Under the front of a 1 kg robot, a swivelling caster turns in two flanged ball bearings, and this piece holds them to the frame. The datum is the swivel axis where it meets the undersides of two cross beams; these beams are centred at x = ±12 mm, leave 16.2 mm free between them, are moulded in ABS, and offer stud sockets 4.8 mm wide at x = ±12, y = ±4. The bearings are 4 × 9 × 4 mm with flanges 10.3 mm across and 1 mm thick, and the stem between its collar and clip needs their outer faces at z = +1.0 and z = -9.6, while the caster's fork turns below z = -10.2 and must not be touched. With a hand on the robot the wheel pushes up with 36 N, 12 mm off the axis in any direction; the place is dry and indoors, and a single piece will be made.

The 36 N at 12 mm makes a moment of 432 N mm, which the two bearings take as a pair. With their middles 6.6 mm apart each sees about 65 N sideways, only some 2 to 3 MPa on an ABS seat.

I mill the block from ABS, so that it can be cemented to the beams, and ream one 8.95 mm hole right through for both bearings. A single bore keeps them in line and gives each a light press fit. The block is 9.6 mm high. The upper flange lies on its top face, and the lower one sits flush in a recess 11 mm wide and 1 mm deep. That sets the outer faces 10.6 mm apart and leaves 0.6 mm to the fork.

Four studs at the ends place it on the beams. The middle has none, as the upper flange needs that face.

The part in CadQuery (millimetres):

```python
"""Caster block. A flanged bearing goes in from each side; the lower flange lies flush.

The origin is on the swivel axis in the block's underside, 9.6 below the brief's datum; z points up in both.
"""

import cadquery as cq

PITCH = 8
PLATE = 3.2  # one level; a beam is three
PLAY = 0.2  # between neighbours
TIGHT = 0.04  # of studs in their sockets
SOCKET = 4.8
STUD_D, STUD_H = SOCKET + TIGHT, 1.7
LEAD_IN = 0.3
FLANGE_T = 1
BEARING_SEAT_D, FLANGE_RECESS_D = 8.95, 11

long, wide, high = 4 * PITCH - PLAY, 2 * PITCH - PLAY, 3 * PLATE

block = cq.Workplane("XY").box(long, wide, high, centered=(True, True, False))

# the caster's bearing lies in the middle
block = (
    block.faces(">Z").workplane(origin=(0, 0, 0))
    .rarray(3 * PITCH, PITCH, 2, 2)
    .circle(STUD_D / 2)
    .extrude(STUD_H)
    .faces(">Z").edges()
    .chamfer(LEAD_IN)
)

block = (
    block.faces("<Z").workplane(origin=(0, 0, 0))
    .cboreHole(BEARING_SEAT_D, FLANGE_RECESS_D, FLANGE_T)
    .edges("%CIRCLE")
    .filter(lambda edge: abs(2 * edge.radius() - BEARING_SEAT_D) < 0.01)
    .chamfer(LEAD_IN)
)

result = block
```
